The right fist of a small flying toy robot is a hollow polypropylene shell, open on the palm side. This piece shuts the opening and makes the hand look clenched.

- Datum: y = 0 is the fist's rim, with the inside toward −y; x points to the thumb's side; z = 0 is the wrist.
- The fist's rim wall is 0.7 mm. Its outer outline in x is about −4 to 3.8 at z −16; −5.2 to 4.8 at z −13; −6.2 to 6.6 at z −9; −7.4 to 6.2 at z −5. The opening lies 0.7 mm inside that, and runs from z −16.5 to −3.3.
- The opening's sides narrow inward by about 2.3°, and its end at the wrist by 1°; its far end is straight.
- The piece must not come off when a child picks at it, or in a 1.5 m fall of the 22 g toy.
- As light as it can be; 300,000 a year.

Cement holds poorly on polypropylene, so the palm is moulded in PP as well and welded into the fist by ultrasound. That leaves no edge to pick at.

It is a plate 0.7 mm thick, like the wall around it. Its edge follows the opening and has the same taper, without a ledge inside the fist. An edge of the opening's own size would neither stop flush nor make a weld that surely holds: 0.03 mm too small all round, it sinks by 0.03 / tan 2.3° = 0.75 mm, more than the plate's thickness, and a line-to-line fit leaves the ultrasound next to nothing to melt. So the outer 0.5 mm of the edge is 0.2 to 0.25 mm larger than the opening all round, over a lead-in 0.2 mm deep with 0.05 to 0.1 mm of play a side, which centres the plate before it is welded. A nest backs the fist's wall, and the welder's stop sets the plate flush.

The clenched look comes from four fingertips on the outer face. Each is 1.3 mm wide, 2.4 mm long and 0.3 mm high, and they stand at a pitch of 1.8 mm between z −13.6 and −11.2. Their sides slope 5°, so they leave the mould freely. At that height they add almost no mass.

CAD program (CadQuery, mm):

```python
"""Right palm."""

import math
import cadquery as cq

FRONT = -1
DRAFT = 1
STUD_DRAFT = 5
FIST_WALL = 0.7
SKIN_LEAN, SKIN_POINTS, SKIN_STEP = 0.04, 16, 1.5  # draft at the parting, points across a section, step between sections
HAND = ((-17.2, -1.6, 1.6, 1.2, 1.2, 2.5, 2.5), (-16, -3.8, 4, 2.8, 2.8, 2.6, 2.6), (-13, -4.8, 5.2, 4.4, 4.4, 2.8, 2.8), (-9, -5, 6.2, 5.6, 5.6, 3, 3),
        (-5, -4.4, 7.4, 6, 6, 3, 3), (-2.8, -3.6, 6.4, 5.6, 5.6, 2.8, 2.8), (-2, -2.4, 3.5, 3, 3, 2.6, 2.6))
THUMB = ((-12.6, -5.4, -3.6, 1, 1, 2.5, 2.5), (-11.2, -6.4, -2.5, 2.8, 2.8, 3, 3), (-7, -6.7, -2, 3.6, 3.6, 3, 3), (-4, -5.6, -1.5, 3.8, 3.8, 3, 3), (-2.4, -4, -1.5, 2, 2, 2.5, 2.5))
FINGERS = 4
FINGER_W = 1.6
FINGER_PITCH = 2.1
FINGER_X = -2.7
FINGERTIPS, FINGERTIP_H = (-13.6, -11.2), 0.3  # curled into the palm
HEEL_WALL = 1.3  # under the wrist
WELD_MELT, WELD_DEEP, WELD_PLAY = 0.2, 0.5, 0.08  # how much larger than the opening the edge is, how deep, and the play of the lead-in under it


def fan(first, last, steps):
    return [(math.cos(a), math.sin(a)) for a in (first + (last - first) * k / steps for k in range(steps + 1))]


NORMALS, RAYS = fan(SKIN_LEAN, math.pi - SKIN_LEAN, 80), fan(0, math.pi, 160)


def bisect(marks, mark):
    """How many of the rising marks lie at or below mark."""
    return sum(m <= mark for m in marks)


def totals(lengths):
    """The running total of the lengths, from 0."""
    run = [0]
    for length in lengths:
        run.append(run[-1] + length)
    return run


def eased(rows, step=0.05):
    """Rows at every step of height, on curves that pass through the given ones and never overshoot them."""
    runs = [math.hypot(b[0] - a[0], max(abs(v - u) for u, v in zip(a[1:4], b[1:4]))) for a, b in zip(rows, rows[1:])]
    rates = [[(v - u) / h for u, v in zip(a, b)] for a, b, h in zip(rows, rows[1:], runs)]
    slopes = [rates[0], *([2 * p * q / (p + q) if p * q > 0 else 0 for p, q in zip(a, b)] for a, b in zip(rates, rates[1:])), rates[-1]]
    fine = [[(1 + 2 * t) * (1 - t) ** 2 * a + t * (1 - t) ** 2 * h * p + t * t * (3 - 2 * t) * b + t * t * (t - 1) * h * q
             for a, b, p, q in zip(rows[k], rows[k + 1], slopes[k], slopes[k + 1])] for k, h in enumerate(runs) for t in (i / 40 for i in range(40))]
    fine.append(rows[-1])
    heights = [r[0] for r in fine]
    return [between(fine, heights, heights[0] + k * step) for k in range(round((heights[-1] - heights[0]) / step) + 1)]


def between(items, marks, mark):
    """The item that lies at mark, between its two neighbours."""
    k = min(max(bisect(marks, mark), 1), len(marks) - 1)
    t = (mark - marks[k - 1]) / (marks[k] - marks[k - 1])
    return [a + (b - a) * t for a, b in zip(items[k - 1], items[k])]


def reach(rows, k, way, wall):
    """How far section k reaches along way (cos, sin) once a wall has come off the body all round; a negative wall is put on."""
    def full(row):
        _, x0, x1, depth, n = row
        q = n / (n - 1)
        return (x0 + x1) / 2 * way[0] + (((x1 - x0) / 2 * abs(way[0])) ** q + (depth * max(way[1] - SKIN_LEAN * abs(way[0]), 0)) ** q) ** (1 / q)
    span = int(abs(wall) / (rows[1][0] - rows[0][0]))
    near = [(full(r), math.sqrt(max(wall ** 2 - (r[0] - rows[k][0]) ** 2, 0))) for r in rows[max(k - span, 0):k + span + 1]]
    return min(h - off for h, off in near) if wall > 0 else max(h + off for h, off in near)


def section(rows, k, wall, side, past):
    """The half outline of section k, with its draft, running on past the parting."""
    far = [reach(rows, k, way, wall) for way in NORMALS]
    middle = (far[0] - far[-1]) / 2
    scaled = [(c / (h - middle * c), s / (h - middle * c)) for (c, s), h in zip(NORMALS, far)]
    radii = [1 / max([a * c + b * s for a, b in scaled]) for c, s in RAYS]
    fine = [(middle + r * c, r * s) for (c, s), r in zip(RAYS, radii)]
    fine = [(fine[0][0] + past * SKIN_LEAN, -past), *fine, (fine[-1][0] - past * SKIN_LEAN, -past)]
    run = totals(math.dist(a, b) for a, b in zip(fine, fine[1:]))
    points = [cq.Vector(x, side * y, rows[k][0]) for x, y in (between(fine, run, run[-1] * i / SKIN_POINTS) for i in range(SKIN_POINTS + 1))]
    ends = [cq.Vector(-SKIN_LEAN, side * way, 0).normalized() * (run[-1] / SKIN_POINTS) for way in (1, -1)]
    return cq.Wire.assembleEdges([
        cq.Edge.makeSpline(points, tangents=ends, parameters=list(range(SKIN_POINTS + 1)), scale=False),
        cq.Edge.makeLine(points[-1], points[0]),
    ])


def body(rows, side, wall=0.0):
    """The front or rear half of a smooth body, lofted up through its rows; a fullness of 2 is an ellipse, 4 nearly square.
    With a wall, the room inside it; with a negative one, the face of its armour."""
    past = 0.6 + rows[0][0] / 100 + wall / 4
    rows = eased([(*r[:3], r[3 + (side > 0)], r[5 + (side > 0)]) for r in rows])
    sizes = {k: [r[0], *(reach(rows, k, way, wall) for way in ((1, 0), (-1, 0), (0, 1)))] for k, r in enumerate(rows) if min(r[0] - rows[0][0], rows[-1][0] - r[0]) >= wall}
    kept = [k for k, (_, right, left, depth) in sizes.items() if right + left > 1.2 and depth > 0.6]
    run = totals(math.hypot(sizes[b][0] - sizes[a][0], max(abs(u - v) for u, v in zip(sizes[a][1:], sizes[b][1:]))) for a, b in zip(kept, kept[1:]))
    count = max(round(run[-1] / SKIN_STEP), 10)
    stations = sorted({kept[min(bisect(run, run[-1] * i / count - 1e-6), len(kept) - 1)] for i in range(count + 1)})
    return cq.Workplane(obj=cq.Solid.makeLoft([section(rows, k, wall, side, past) for k in stations]))


def pad(width, height, y0, y1, at, corner, draft=DRAFT):
    """A block along y about (x, z), of that width and height at y0 and widening toward y1."""
    grow = abs(y1 - y0) * math.tan(math.radians(draft))
    small = cq.Sketch().rect(width, height).vertices().fillet(corner)
    large = cq.Sketch().rect(width + 2 * grow, height + 2 * grow).vertices().fillet(corner + grow)
    return (
        cq.Workplane("XZ", origin=(at[0], y0, at[1]))
        .placeSketch(small, large.moved(cq.Location(cq.Vector(0, 0, y0 - y1))))
        .loft(ruled=True)
    )


def hand_hollow(more=0.0):
    """The room inside the fist, or with more a body that is so much larger all round."""
    return body(HAND, FRONT, FIST_WALL - more).union(body(THUMB, FRONT, FIST_WALL - more))


def palm_layer(more, outer, inner):
    """A layer of the plate between two depths under the rim, so much larger than the opening."""
    top = HAND[-1][0] - HEEL_WALL + more
    lean = math.tan(math.radians(DRAFT))
    bottom = HAND[0][0] - 1
    slab = (
        cq.Workplane("YZ")
        .polyline([(-outer, bottom), (-outer, top - outer * lean), (-inner, top - inner * lean), (-inner, bottom)])
        .close()
        .extrude(10, both=True)
    )
    return hand_hollow(more).intersect(slab)


def make_left_palm():
    """The plate that shuts the fist. It lies flush in the rim, and has the tips of the fingers on it."""
    low, high = FINGERTIPS
    palm = palm_layer(WELD_MELT, 0, WELD_DEEP)  # the edge that melts
    palm = palm.union(palm_layer(-WELD_PLAY, WELD_DEEP / 2, FIST_WALL))  # the lead-in, which runs on up into it
    for k in range(FINGERS):
        x = FINGER_X + FINGERTIP_H + k * (FINGER_PITCH - FINGERTIP_H)
        palm = palm.union(pad(FINGER_W - FINGERTIP_H, high - low, FINGERTIP_H, 0, (x, (low + high) / 2), FINGERTIP_H, STUD_DRAFT))
    return palm


result = make_left_palm().mirror("YZ")
```
